Inside an electric cylinder, a 12 mm ball screw reaches up into a hollow rod. Its free end must be kept from whipping against the rod's wall.

The screw ends in a 7.9 mm journal. There are 8.3 mm between its shoulder and a retaining clip of 11 mm outside diameter. The rod's bore is 13 mm, drawn steel. The screw turns at up to 3,000 rpm, while the rod slides past at up to 250 mm/s. Side loads are small, and some grease from the screw is present. The part must not score either surface. 180 a year.

It rubs on steel inside and outside, with little grease and little load, so I choose acetal. It slides well on steel and wears before the rod or the journal does. At 3,000 rpm the journal's surface moves at π × 7.9 mm × 50 = 1.2 m/s.

The shape is a plain ring, turned, reamed and parted off from bar. The 8 mm bore has 0.1 mm of play on the journal. The 12.7 mm outside has 0.3 mm in the rod, so the bush floats and doesn't force the screw off its own line. It is 8 mm long, which leaves 0.3 mm between shoulder and clip.

The upper outer edge has a 0.5 mm chamfer to lead it into the rod. At 180 a year, a mould isn't worth making for a ring that the lathe finishes in one go.

The part in build123d (millimetres):

```python
"""Tip bush."""

from functools import cache
from build123d import *

LEAD_IN = 0.5
TIP_BUSH_D = 12.7
TIP_BUSH_BORE = 8
TIP_BUSH_L = 8


@cache
def make_tip_bush():
    r = TIP_BUSH_D / 2
    with BuildPart() as bush:
        with BuildSketch(Plane.XZ):
            Polygon((TIP_BUSH_BORE / 2, 0), (r, 0), (r, TIP_BUSH_L - LEAD_IN), (r - LEAD_IN, TIP_BUSH_L), (TIP_BUSH_BORE / 2, TIP_BUSH_L), align=None)
        revolve(axis=Axis.Z)
    return bush.part


result = make_tip_bush()
```
